In an outer-rotor motor for a drone propeller, this ring carries the magnets round the stator and hangs from a spoked aluminium bell. Taking the underside of the bell's rim as datum, the bell's skirt is 143.1 mm across and reaches 9 mm down; the rim is 149 mm across and 1.5 mm thick, with three evenly spaced notches, arcs of 13 mm diameter centred 78.5 mm from the axis. The magnets, 142.9 mm over their outside, sit from 11 to 36 mm down, and the fixed motor base begins at 42 mm. The ring closes the magnets' flux, passes 35 N m at its peak, turns at up to 2,200 rpm and must stay tight at -20 °C in wet air. 800 a year.

Closing the flux calls for soft magnetic steel, which rules out aluminium and most stainless grades. Mild steel S235 does it cheaply, turned all over so that it runs true, and painted against rust.

The bore is 143.0 mm, 0.1 mm tighter than the skirt, so the ring is warmed and shrunk on. Aluminium shrinks more than steel: from 20 to -20 °C the fit loses 11.5e-6 x 40 x 143 = 0.07 mm, and about 0.03 mm of grip remains.

That alone might slip at the peak torque. Three dogs, 1.5 mm high, therefore stand up into the rim's notches with 0.3 mm of play. Shared evenly, 35 N m puts about 160 N on each.

The wall is 3 mm, which brings the outside to 149 mm, flush with the rim. The ring reaches 39 mm down, past the magnets, and stops 3 mm short of the base. Half-millimetre chamfers in the bore lead in the skirt at one end and the magnets at the other.

The model, in build123d:

```python
"""Rotor can. Shrunk 0.1 tight on the bell's skirt, so that it still grips at -20 C; three dogs lie in notches of the bell's rim.
The underside of that rim is at z = 116, and z points up."""

import math
from build123d import *

MOTOR_D = 149
CAN_WALL = 3
CAN_FROM = 77
CAN_TO = 116
BELL_TOP = 117.5
DOG_AT = 78.5
DOG_D = 13
X, Y, Z = Vector(1, 0, 0), Vector(0, 1, 0), Vector(0, 0, 1)
CUT = Mode.SUBTRACT


def outline(*corners):
    """A face through corners (x, y), or (x, y, radius) where they are rounded."""
    edges, marks = [], []
    for before, corner, after in zip((corners[-1], *corners), corners, (*corners[1:], corners[0])):
        at, radius = Vector(*corner[:2]), corner[2] if len(corner) > 2 else 0
        back, on = (Vector(*before[:2]) - at).normalized(), (Vector(*after[:2]) - at).normalized()
        half = math.radians(back.get_angle(on)) / 2
        leg = radius / math.tan(half)
        marks.append((at + back * leg, at + (back + on).normalized() * (radius / math.sin(half) - radius) if radius else None, at + on * leg))
    for (start, middle, end), following in zip(marks, (*marks[1:], marks[0])):
        if middle is not None:
            edges.append(Edge.make_three_point_arc(start, middle, end))
        if (following[0] - end).length > 1e-6:
            edges.append(Edge.make_line(end, following[0]))
    return Face(Wire(edges))


def disc(d, x=0, y=0):
    return Face(Wire.make_circle(d / 2, Plane((x, y, 0))))


def polar(radius, degrees):
    return radius * math.cos(math.radians(degrees)), radius * math.sin(math.radians(degrees))


def pad(faces, axis, start, end, mode=Mode.ADD, at=Location()):
    """Extrudes sketches from start to end along an axis. They are drawn in (y, z) for x, (x, z) for y and (x, y) for z."""
    plane, way = {"x": (Plane.YZ, X), "y": (Plane.XZ, Y), "z": (Plane.XY, Z)}[axis]
    low, high = sorted((start, end))
    place = at * Pos(way * low) * plane.location
    extrude([place * face for face in (faces if isinstance(faces, list) else [faces])], amount=high - low, dir=Plane(at).from_local_coords(way) - at.position, mode=mode)


def spin(profile, mode=Mode.ADD, at=Location()):
    """Revolves a profile of (radius, z) about z."""
    revolve(at * Plane.XZ.location * outline(*profile), Axis(at.position, Plane(at).z_dir), mode=mode)


CAN_R = MOTOR_D / 2 - CAN_WALL
CAN_PROFILE = [(CAN_R, CAN_FROM + 0.5), (CAN_R + 0.5, CAN_FROM), (MOTOR_D / 2 - 0.5, CAN_FROM), (MOTOR_D / 2, CAN_FROM + 0.5), (MOTOR_D / 2, BELL_TOP), (CAN_R + 0.5, BELL_TOP),
               (CAN_R + 0.5, CAN_TO), (CAN_R, CAN_TO - 0.5)]
DOGS = [polar(DOG_AT, 120 * k) for k in range(3)]

with BuildPart() as can:
    spin(CAN_PROFILE)
    pad((disc(MOTOR_D + 2) - [disc(DOG_D - 0.3, *spot) for spot in DOGS]).face(), "z", CAN_TO, BELL_TOP, CUT)

result = can.part
```
